Four posts hold the upper deck of a small racing drone above its frame.

- The two plates' facing surfaces are 22 mm apart.
- An M3 screw enters each end on the post's axis and reaches 6 mm deep. Tightening pulls the post with about 1 kN.
- A soft holder with 4.75 mm bores is pushed over two of the posts and must grip them by about 0.25 mm.
- A circuit board's edge passes 5.8 mm from the axis.
- In a 10 g turn the battery loads the deck with 22 N.
- Crashes are frequent, and every gram counts.
- Needed: 20,000 a year.

Turned 7075 bar suits a short round post with a thread in each end. The soft holder's bore settles the diameter: 5 mm gives the 0.25 mm of grip and stays 3.3 mm clear of the board.

That leaves a 1 mm wall outside the M3 thread. Tightening puts 1,000 N on π/4 x (5² - 3²) = 12.6 mm², or 80 MPa, which is low for this alloy. The battery's 22 N hardly adds to it.

Each thread is 7.5 mm deep, 1.5 mm more than the screw reaches, so a screw clamps before it bottoms. The 2.5 mm tapping hole runs right through, which saves mass and lets chips out. The outer edges have 0.3 mm chamfers, so the soft holder slides on without being cut.

CAD program (build123d, mm):

```python
"""Short standoff."""

import functools
from build123d import *

SHORT_STANDOFF, STANDOFF_D, STANDOFF_THREAD = 22, 5, 7.5
EDGE_BREAK = 0.3
UP = (Align.CENTER, Align.CENTER, Align.MIN)


def outline(corners, plane=Plane.XY):
    """A sketch of straight edges and corner radii."""
    with BuildSketch(plane) as sketch:
        with BuildLine():
            FilletPolyline([c[:2] for c in corners], radius=[c[2] if len(c) > 2 else 0 for c in corners], close=True)
        make_face()
    return sketch.sketch


def turned(corners):
    """A half section (r, z), to be revolved about z."""
    return outline(corners, Plane.XZ)


def standoff(length):
    """A smooth round post, tapped M3 from both ends."""
    r, c = STANDOFF_D / 2, EDGE_BREAK
    with BuildPart() as post:
        revolve(turned([(0, 0), (r - c, 0), (r, c), (r, length - c), (r - c, length), (0, length)]), Axis.Z)
        Cylinder(2.5 / 2, length, align=UP, mode=Mode.SUBTRACT)
        with Locations((0, 0, 0), (0, 0, length - STANDOFF_THREAD)):
            Cylinder(3 / 2, STANDOFF_THREAD, align=UP, mode=Mode.SUBTRACT)
    return post.part


@functools.cache
def make_short_standoff():
    return standoff(SHORT_STANDOFF)


result = make_short_standoff()
```
